This screw raises a trailer jack. It hangs upright and turns in place, while a nut that can't turn travels along it.

Datum: the underside of a thrust bearing with a 20 mm bore. Under it, on the screw, sits a 34 mm collar, 12 mm thick, threaded like the nut and locked by a 4 mm cross pin at mid-thickness. The nut's thread is 7/8-6 Acme, left-hand; drawn in, it runs from 15 to 77 mm below the datum, and it travels 381 mm further. At the end of that a 30 mm washer with an 8.5 mm hole must be held on the screw's end as a stop.

Above the datum the screw runs in a 20 mm bore. An M8 bolt, square to the collar's pin, drives it 35 mm up, and the underside of a crank bar passes 51.6 mm up. Loads: 35.6 kN in compression and 70 N m. Greased, but damp. 20,000 a year.

Compression on a long thin bar makes buckling the first check. At full travel about 384 mm is free; with a 17.5 mm root and hinged ends it buckles at 65 kN, 1.8 times the load. C45 is strong enough, with 148 MPa at the root.

The thread is rolled on drawn 20 mm bar, which is quick and cuts no chips at this volume. It runs 458 mm down from the datum: 77 plus 381. Rolling leaves no room for a wide shoulder, and the separate collar makes up for that.

The stem is turned to 19.9 mm and is 51.1 mm long, so it ends just under the crank bar. It has an 8.3 mm cross hole at 35 mm for the driving bolt and a 3 mm chamfer to lead it through the bore. A 4 mm hole takes the collar's pin. The lower end is tapped M8, 20 mm deep, for the stop washer's bolt. The finish is phosphate, which holds grease on the thread.

The part in CadQuery (millimetres):

```python
"""Lead screw."""

import cadquery as cq

OUTER_L = 510
OUTER_Z = 54
INNER_Z = 11
INNER_L = 519
TOP_Z = OUTER_Z + OUTER_L
RING_H = 8
BEARING_BORE = 20
BEARING_H = 14
POCKET_L = 6
SHOULDER_Z = TOP_Z - RING_H + POCKET_L - BEARING_H
ACME_D = 22.225
TRAVEL = 381
TIP_CHAMFER = 2.5
STEM_D, STEM_CHAMFER = BEARING_BORE - 0.1, 3
COLLAR_T = 12
COLLAR_PIN_D = 4
STOP_DRILL, STOP_DRILL_L, STOP_TAP_L, STOP_SINK = 6.8, 25, 20, 9
SEAT_Z = INNER_Z + INNER_L
NUT_BOTTOM = -59
SCREW_L = SHOULDER_Z - SEAT_Z - NUT_BOTTOM + TRAVEL
PIVOT_Z, BAR_D = 606, 12.7
BOLT_D = 8
BOLT_HOLE = 8.3
BOLT_Z = 583
STEM_L = PIVOT_Z - BAR_D / 2 - 0.55 - SHOULDER_Z  # the stem ends 0.55 under the crank bar

screw = (
    cq.Workplane("XY", origin=(0, 0, -SCREW_L))
    .circle(ACME_D / 2)
    .extrude(SCREW_L)
    .faces(">Z")
    .workplane()
    .circle(STEM_D / 2)
    .extrude(STEM_L)
)
screw = screw.faces(">Z").edges().chamfer(STEM_CHAMFER)
screw = screw.faces("<Z").edges().chamfer(TIP_CHAMFER)

bolt_hole = (
    cq.Workplane("YZ", origin=(0, 0, BOLT_Z - SHOULDER_Z))
    .circle(BOLT_HOLE / 2)
    .extrude(ACME_D, both=True)
)
pin_hole = (
    cq.Workplane("XZ", origin=(0, 0, -COLLAR_T / 2))
    .circle(COLLAR_PIN_D / 2)
    .extrude(ACME_D, both=True)
)
screw = screw.cut(bolt_hole).cut(pin_hole)

screw = (
    screw.faces("<Z")
    .workplane(origin=(0, 0, -SCREW_L))
    .cskHole(BOLT_D, STOP_SINK, 90, STOP_TAP_L)
    .faces("<Z")
    .workplane(origin=(0, 0, -SCREW_L))
    .hole(STOP_DRILL, STOP_DRILL_L)
)

result = screw
```
